Please design the beam that carries the wheels of one rubber track on a 515 kg crawler; we need 240 a year, and one design should serve left and right.

Datum: first road axle for length, floor for height.
- Road axles at 0, 182, 364 and 546, height 110. Each is 137 long, with a 0.5 shim and an M12 screw at both ends. Road wheel diameter 156.
- Idler axis at -332, height 130. It slides 15 forward and 35 back, guided by 16 mm screw heads. Idler diameter 196.
- A cross wall's front face at -121, 10 thick. Its tension screw has a hexagon ending at -163, and a lock nut behind the wall; both need a spanner.
- Cover screws M8 at -139 and -67, height 145.
- Sprocket axis at 622, height 223, tooth tips at radius 97.
- Track horns pass overhead, nowhere lower than 205.
- The chassis is welded to the wall that faces it: by feet 64 wide, centred at -135 and 137, and by the sprocket drive's plate from 469 rearward.

Worst load: 2.5 kN on the idler alone. Welded ties take its side load. Wet slurry.

The axles need two walls 138 mm apart, and a channel gives both from one blank. I laser-cut 5 mm S235 and bend it to 148 mm outside width, with its top at 197 mm, under the horns. It is painted after welding.

The top stops short at the front, where the idler stands higher than the beam, and has a 14 mm deep notch at the rear for the sprocket's teeth. The idler slots are 16.5 mm wide and 66.5 mm long, so the 16 mm heads travel the full 50 mm. Windows 80 mm high let a spanner swing on the hexagon and the lock nut.

The first window is the weak section. With 2.5 kN at the idler, 184 mm away at the front of its slide, the moment is 0.46 kN m. Over a depth of about 108 mm that puts 4.3 kN into two strips of 18 x 5 mm, or 24 MPa. Every hole goes through both walls, so one part fits either side.

CAD program (CadQuery, mm):

```python
"""Track beam. x runs rearward, with the first road axle at x = -115; y is zero midway between the walls; z is up from the floor."""

import cadquery as cq

CARCASS = 16
LUG_H = 16
RUN_Z = CARCASS + LUG_H
ROAD_D, ROAD_X, ROAD_STEP, ROAD_WHEELS = 156, -115, 182, 4
IDLER_D, IDLER_X = 196, -447
ROAD_Z, IDLER_Z = RUN_Z + ROAD_D / 2, RUN_Z + IDLER_D / 2
ROAD_XS = [ROAD_X + k * ROAD_STEP for k in range(ROAD_WHEELS)]
BEAM_W, BEAM_T, BEAM_TOP = 148, 5, 197
BEAM_HEM, BEAM_FRONT, BEAM_REAR = 72, -487, 491
WEB_FRONT, WEB_REAR, LEG_TOP = -325, 418, 183
WEB_NOTCH, SPANNER_WINDOW_H = (14, 84), 80
SLIDE = (-15, 35)
SLOT_W = 16.5
WALL_X = -236
WALL_T = 10
COLLAR_L = 42
COVER_XS = (-254, -182)
COVER_Z = 145
CLEAR = {4: 4.5, 5: 5.5, 6: 6.6, 8: 9, 10: 11, 12: 13.5, 16: 17.5}


def bar(width, height, radius):
    """A bar along the beam, standing on the hem line, with its top edges rounded."""
    return (
        cq.Workplane("XY", origin=(BEAM_FRONT, 0, BEAM_HEM))
        .box(BEAM_REAR - BEAM_FRONT, width, height, centered=(False, True, False))
        .edges("|X and >Z")
        .fillet(radius)
    )


half = BEAM_W / 2
height = BEAM_TOP - BEAM_HEM
channel = bar(BEAM_W, height, 2 * BEAM_T).cut(bar(BEAM_W - 2 * BEAM_T, height - BEAM_T, BEAM_T))

flank = (
    cq.Workplane("XZ")
    .polyline([
        (BEAM_FRONT, BEAM_HEM), (BEAM_REAR, BEAM_HEM), (BEAM_REAR, 128), (WEB_REAR + 14, LEG_TOP), (WEB_REAR, LEG_TOP), (WEB_REAR, BEAM_TOP + 1),
        (WEB_FRONT, BEAM_TOP + 1), (WEB_FRONT, LEG_TOP), (BEAM_FRONT, LEG_TOP),
    ])
    .close()
    .extrude(half + 1, both=True)
)
flank = flank.edges("|Y").edges("<X").edges("<Z").fillet(24)
flank = flank.edges("|Y").edges(">X").edges("<Z").fillet(22)
flank = flank.edges("|Y").edges(">X").edges(">Z").fillet(20)
flank = flank.edges("|Y").edges("<X").edges(">Z").fillet(10)

holes = (
    cq.Workplane("XZ")
    .pushPoints([(x, ROAD_Z) for x in ROAD_XS])
    .circle(CLEAR[12] / 2)
    .pushPoints([(x, COVER_Z) for x in COVER_XS])
    .circle(CLEAR[8] / 2)
    .pushPoints([(IDLER_X + sum(SLIDE) / 2, IDLER_Z)])
    .slot2D(SLIDE[1] - SLIDE[0] + SLOT_W, SLOT_W)
    .extrude(half + 1, both=True)
)

beam = channel.intersect(flank).cut(holes)

for x, width in ((WALL_X - COLLAR_L, 28), (WALL_X + WALL_T + 12, 20)):  # spanner windows for the tension screw and its lock nut
    window = (
        cq.Workplane("XY", origin=(x, 0, IDLER_Z))
        .box(width, BEAM_W + 2, SPANNER_WINDOW_H)
        .edges("|Y")
        .fillet(6)
    )
    beam = beam.cut(window)

# room for the sprocket's teeth
notch = (
    cq.Workplane("XY", origin=(WEB_REAR, 0, BEAM_TOP))
    .rect(2 * WEB_NOTCH[0], WEB_NOTCH[1])
    .extrude(-BEAM_T)
    .edges("|Z")
    .fillet(8)
)

result = beam.cut(notch)
```
